The tooling on a vibratory bowl pulls its centre of mass off the axis. We need a fixed weight under the bowl's floor that brings about 0.2 kg m toward 238°, measured anticlockwise about the axis.

Room, with heights from the bowl's seat: a stainless mounting ring with a bore of 330 mm surrounds the space and is 12 mm thick. The floor's underside lies at 12 mm by the ring and rises toward the middle. The arms that carry the bowl pass below, with their tops at 0, and nothing may rattle on them. The bowl twists by up to 0.2° each way at 120 Hz, so the weight must never work loose. Damp can get in from below. One goes into each of 60 machines a year.

Mass counts most at a large radius, so the weight is part of a ring that nestles in the mounting ring's bore, with 0.1 mm for fit-up. Its long outer edge is also where it is welded on, so no screw can shake loose.

It spans 130°, from radius 50 to 164.9, and is 10 mm thick. That gives 2.2 kg with its centre 94 mm from the axis: 0.21 kg m. A full disc would weigh more and balance nothing.

At 10 mm it fits under the floor's rim and still stays 2 mm clear of the arms.

I cut it from 304 plate by laser: the same steel as the ring, so the weld is simple and damp does no harm. It needs no holes or bends. Passivating with the finished bowl is its only finish.

The part in build123d (millimetres):

```python
"""Balance weight.

Drawn with its underside on z = 0 and its middle toward +x.
In the bowl it is turned by 238 degrees, and its underside lies 2 above the bowl's seat.
"""

from build123d import *

SEAM = 0.1
RING_R = 165
BALANCE_SPAN = 130
BALANCE_R = 50
BALANCE_T = 10


def sector(inner, outer, start, end, centre=(0, 0)):
    """Part of a ring."""
    with BuildSketch() as face:
        with BuildLine():
            arcs = [CenterArc(centre, radius, start, end - start) for radius in (inner, outer)]
            Line(arcs[0] @ 0, arcs[1] @ 0)
            Line(arcs[0] @ 1, arcs[1] @ 1)
        make_face()
    return face.sketch


with BuildPart() as part:
    extrude(sector(BALANCE_R, RING_R - SEAM, -BALANCE_SPAN / 2, BALANCE_SPAN / 2), BALANCE_T)

result = part.part
```
